A drone's flight controller senses motion, so it rides on a small platform above soft rubber balls. Design the platform, with its centre as datum.

- Flight controller: a flat case, 36 mm in x, 56 in y, 34 g, stuck on with an adhesive pad.
- Four damping balls at x = ±25, y = ±12. Each has a 5 mm neck that snaps into a hole, with a groove for a 2 mm sheet, and a tip 7.5 mm across that stands out above. Stiffness is 0.3 N/mm each.
- Vibration: the rotors turn at about 80 Hz in hover. The platform with its load should resonate near a third of that.
- Bare circuit board 10 mm below.
- Quantity: 200 a year.

The balls' grooves call for a 2 mm sheet, and the bare board below calls for one that doesn't conduct. Phenolic laminate, routed to shape, gives both.

The outline is 62 by 58 mm with 5 mm corners. It supports the whole case with 1 mm over at each end, and leaves 3.5 mm outside the 5 mm holes, enough to pull the necks through. The balls' tips stand 3.2 mm clear of the case.

Mass is part of the task. The plate weighs about 10 g, which makes 45 g with the controller and its pad. On 4 × 0.3 N/mm that resonates at 26 Hz, about a third of the rotors' 80 Hz, so roughly an eighth of their shaking gets through.

The model, in OpenSCAD:

```openscad
// Controller plate.

$fn = 96;

SHEET_T = 2;
FC_DAMPER = [11, 5, 7.5, 10, 0.6];  // across, neck, flange, high, wall. At 0.3 N/mm each they carry 45 g at 26 Hz, a third of the rotors' speed in hover
FC_DAMPER_PITCH = [50, 24];
FC_PLATE = [62, 58];
FC_PLATE_R = 5;
SIDES = [1, -1];
eps = 0.01;

function square_of(size) = [for (j = SIDES, i = SIDES) [i * size.x / 2, j * size.y / 2]];

module rounded_rectangle(size, r) {
    offset(r = r)
        square([size.x - 2 * r, size.y - 2 * r], center = true);
}

module through(points, d, top) {
    for (p = points)
        translate([p.x, p.y, -eps])
            cylinder(d = d, h = top + 2 * eps);
}

FC_DAMPER_POINTS = square_of(FC_DAMPER_PITCH);

module plate() {
    difference() {
        linear_extrude(height = SHEET_T)
            rounded_rectangle(FC_PLATE, FC_PLATE_R);
        through(FC_DAMPER_POINTS, FC_DAMPER[1], SHEET_T);
    }
}

plate();
```
